Four of these hold the motors of a racing quadcopter and also keep its floor and roof apart, so 20,000 a year are needed and the same part must fit every corner. Measure x from the motor axis, negative toward the body, and z from the floor's top. The 26 mm motor sits at z = 10.5 on four M3 screws from below, two holes 16 mm apart and two 19 mm apart, crosswise; the screws are 6 mm long and enter the motor 3 mm, and a 6 mm clip turns just under its centre. M2.5 screws hold the root at y = ±6.6: from above at x = -76.8, z = 27, and from below at x = -71.5, z = 0, through plates that can have 4.5 mm locating holes. The floor ends at x = -63.5; the roof, and the 2 mm pad between it and the arm, end at x = -73. A speed controller of 26 × 13 × 7.5 mm hangs below in the propeller's wash, with three leads to the motor. Lift is 4 N; crashes are frequent.

At 20,000 a year with bosses, cells and a seat in one piece, this is an injection moulding. Glass-filled nylon, PA6-GF30, gives stiffness with some toughness for crashes.

Two walls about 2 mm thick stand 15 mm apart and grow deeper toward the root. Lift of 4 N stresses them to only about 1 MPa; the depth is there for crashes and to fill the 27 mm between floor and pad. The root is symmetrical about the arm's length, so the part fits every corner.

- The seat is 3 mm thick, which leaves the M3 × 6 screws their 3 mm in the motor. Its 8.4 mm centre hole clears the clip.
- Spigots of 4.4 mm round the root screws locate the arm in the plates' holes; the 2.1 mm pilots suit thread-forming screws.
- The controller bears on a shelf, with only its top between the walls, and there is a 3.4 mm cross hole for its tie.
- The walls' inner faces draft 1° up and down from the seat's underside, and the ribs 0.5° a side. Slides form the faceted sides and the tie hole.

The model, in CadQuery:

```python
"""Arm. Two faceted walls, a root web with four spigoted bosses, two ribs and the motor seat; drafted up and down from the seat's underside."""

import math
import cadquery as cq

SIDES = (-1, 1)
DRAFT = math.tan(math.radians(1))
ARM_H = 27
M3_CLEAR = 3.2
WALL_IN, WALL_OUT, FACET = 7.6, 9.6, 0.9
SEAT_D, SEAT_LOW, SEAT_TOP, SEAT_HOLE = 26, 7.5, 10.5, 8.4
TOP_SCREW_X, LOW_SCREW_X, SCREW_Y = -76.8, -71.5, 6.6
BOSS_R, PILOT_D, PILOT_DEPTH = 2.7, 2.1, 8  # pilots for M2.5 thread-forming screws
SPIGOT_D = 4.4
SPIGOT_H = 1.4
SPIGOT_BORE = 2.6
ROOT_KNEE, FOOT_Z = (-78.4, 15), -8.5
ROOT_BACK = [(-74.2, 0), (-74.6, 10), ROOT_KNEE, (-78.2, ARM_H)]
ROOT_FRONT = [(-76.5, ARM_H), (-76.2, 15.7), (-72.4, 11), (-72.2, SEAT_LOW), (-72.4, 0)]
WALL_TOP = [(-72.8, ARM_H), (-72.6, 28), (-71.5, 28), (-69, 26), (-62, 24), (-54, 20.6), (-50, 20.3), (-47.5, 21),
            (-40, 19), (-28, 14.3), (-23.5, 14), (-15, 11.2), (-11, SEAT_TOP), (7, SEAT_TOP)]
WALL_LOW = [(7, SEAT_LOW), (3, FOOT_Z), (-1, FOOT_Z), (-5, -2.5), (-25, 1.2), (-37, 4.2), (-62, 4), (-65, 3.2), (-68.5, 0)]
CHEVRON = [(-74, 3), (-74.2, 11.2), (-55.5, 20.4), (-33, 3.8), (-43, 4.5), (-57, 10.5)]
CHEVRON_FACE = [(-73.6, 5.4), (-73.7, 9.4), (-56, 18), (-38, 4.9), (-42, 6), (-57, 13)]
FOOT_FACET = [(-30, 2.8), (-12, 9.4), (6.6, 9.4), (2.8, -8.2), (-0.8, -8.2), (-4.8, -2.2)]
FOOT_FACE = [(-25.5, 2.3), (-11, 7.3), (5.7, 7.3), (2.5, -7.8), (-0.6, -7.8), (-4.6, -1.8)]
RIBS, RIB_T = [(-45.5, 20.4), (-24.5, 14)], 1.5  # place and height
SHELF_X, SHELF_Z = (-53, -37), 6  # the speed controller lies against this shelf
ROOT_NOTCH_W, ROOT_NOTCH_Z = 7, 17.5
TIE_X = -48.5
TIE_Z = 11
TIE_HOLE = 3.4
MOUNT_ANGLE = 40  # standard motor cross, 19 x 16 mm, M3
MOUNT_HOLES = [(r * math.cos(math.radians(MOUNT_ANGLE + 90 * k)), r * math.sin(math.radians(MOUNT_ANGLE + 90 * k)))
               for k, r in enumerate((9.5, 8, 9.5, 8))]
CHAMFER = 0.3


def about_y(half):
    return half + [(-y, z) for y, z in half[::-1] if y]


def turned(section):
    """A round piece from its half section (radius, z), revolved about z."""
    return cq.Workplane("XZ").polyline(section).close().revolve(360, (0, 0, 0), (0, 1, 0))


def across(corners, half_width):
    """A side profile (x, z), extruded from -half_width to half_width in y."""
    return cq.Workplane("XZ", origin=(0, half_width, 0)).polyline(corners).close().extrude(2 * half_width)


def at_y(y, corners):
    return cq.Wire.makePolygon([cq.Vector(x, y, z) for x, z in corners], close=True)


inside = [(WALL_IN + DRAFT * abs(z - SEAT_LOW), z) for z in (FOOT_Z - 1, SEAT_LOW, ARM_H + 2)]
above_knee = across([ROOT_BACK[1], ROOT_KNEE, (ROOT_KNEE[0] - 3, ROOT_KNEE[1]), (ROOT_KNEE[0] - 3, ARM_H),
                     (ROOT_FRONT[2][0], ARM_H), ROOT_FRONT[2]], WALL_OUT)
spigot = turned([(0, 0), (SPIGOT_D / 2, 0), (SPIGOT_D / 2, SPIGOT_H - CHAMFER), (SPIGOT_D / 2 - CHAMFER, SPIGOT_H), (0, SPIGOT_H)])
pilot = turned([(0, SPIGOT_H), (SPIGOT_BORE / 2, SPIGOT_H), (SPIGOT_BORE / 2, 0), (PILOT_D / 2, -CHAMFER),
                (PILOT_D / 2 - 0.07, -PILOT_DEPTH), (0, -PILOT_DEPTH)])

arm = across(ROOT_BACK + WALL_TOP + WALL_LOW, WALL_OUT)
arm = arm.cut(cq.Workplane("YZ", origin=(-90, 0, 0)).polyline(about_y(inside)).close().extrude(180))
arm = arm.union(across(ROOT_BACK + ROOT_FRONT, WALL_OUT))
for s in SIDES:
    arm = arm.union(cq.Workplane(obj=cq.Solid.makeLoft(
        [at_y(s * WALL_OUT, CHEVRON), at_y(s * (WALL_OUT + FACET), CHEVRON_FACE)], True)))
    face = [cq.Vector(x, s * (WALL_OUT + 0.2 + (FACET - 0.2) * (z - FOOT_Z) / (SEAT_LOW - FOOT_Z)), z) for x, z in FOOT_FACE]
    arm = arm.union(cq.Workplane(obj=cq.Solid.makeLoft(
        [at_y(s * WALL_OUT, FOOT_FACET), cq.Wire.makePolygon(face, close=True)], True)))
for x, top in RIBS:
    thin = RIB_T / 2 - DRAFT / 2 * (top - SEAT_LOW)
    arm = arm.union(across([(x - RIB_T / 2, SEAT_LOW), (x + RIB_T / 2, SEAT_LOW), (x + thin, top), (x - thin, top)], 8.5))
arm = arm.union(across([(SHELF_X[0] + 0.1, SHELF_Z), (SHELF_X[1] - 0.1, SHELF_Z), (SHELF_X[1], SEAT_LOW), (SHELF_X[0], SEAT_LOW)], 8.5))
arm = arm.union(cq.Workplane(obj=cq.Solid.makeCone(SEAT_D / 2, SEAT_D / 2 - 0.1, SEAT_TOP - SEAT_LOW, cq.Vector(0, 0, SEAT_LOW))))

low_boss = turned([(0, 0), (BOSS_R - 0.1, 0), (BOSS_R + 0.05, SEAT_LOW), (BOSS_R - 0.1, 9.6), (0, 9.6)])
for s in SIDES:
    top_boss = cq.Solid.makeCone(BOSS_R + 0.2, BOSS_R, ARM_H - 11, cq.Vector(TOP_SCREW_X, s * SCREW_Y, 11))
    arm = arm.union(cq.Workplane(obj=top_boss).intersect(above_knee))
    arm = arm.union(low_boss.translate((LOW_SCREW_X, s * SCREW_Y, 0)))

notch = about_y([(0, ROOT_NOTCH_Z - 1.5), (ROOT_NOTCH_W / 2 - 0.8, ROOT_NOTCH_Z + 3.5), (ROOT_NOTCH_W / 2 + 0.1, ARM_H + 1)])
arm = arm.cut(
    cq.Workplane("YZ", origin=(TOP_SCREW_X - 3, 0, 0)).polyline(notch).close().extrude(6)
    .edges("|X").edges(">>Z[1]").fillet(10)
    .edges("<Z").fillet(1.6)
)

for s in SIDES:
    top, low = (TOP_SCREW_X, s * SCREW_Y, ARM_H), (LOW_SCREW_X, s * SCREW_Y, 0)
    arm = arm.union(spigot.translate(top)).cut(pilot.translate(top))
    arm = arm.union(spigot.rotate((0, 0, 0), (1, 0, 0), 180).translate(low))
    arm = arm.cut(pilot.rotate((0, 0, 0), (1, 0, 0), 180).translate(low))

arm = arm.cut(cq.Workplane(obj=cq.Solid.makeCone(SEAT_HOLE / 2, SEAT_HOLE / 2 + 0.05, SEAT_TOP - SEAT_LOW, cq.Vector(0, 0, SEAT_LOW))))
for x, y in MOUNT_HOLES:
    arm = arm.cut(cq.Workplane(obj=cq.Solid.makeCone(M3_CLEAR / 2, M3_CLEAR / 2 + 0.05, SEAT_TOP - SEAT_LOW, cq.Vector(x, y, SEAT_LOW))))
    # room for the screw heads
    arm = arm.cut(cq.Workplane(obj=cq.Solid.makeCone(3.12, 2.95, SEAT_LOW - FOOT_Z, cq.Vector(x, y, FOOT_Z))))
arm = arm.cut(cq.Workplane("XZ", origin=(TIE_X, SEAT_D, TIE_Z)).circle(TIE_HOLE / 2).extrude(2 * SEAT_D))

result = arm
```
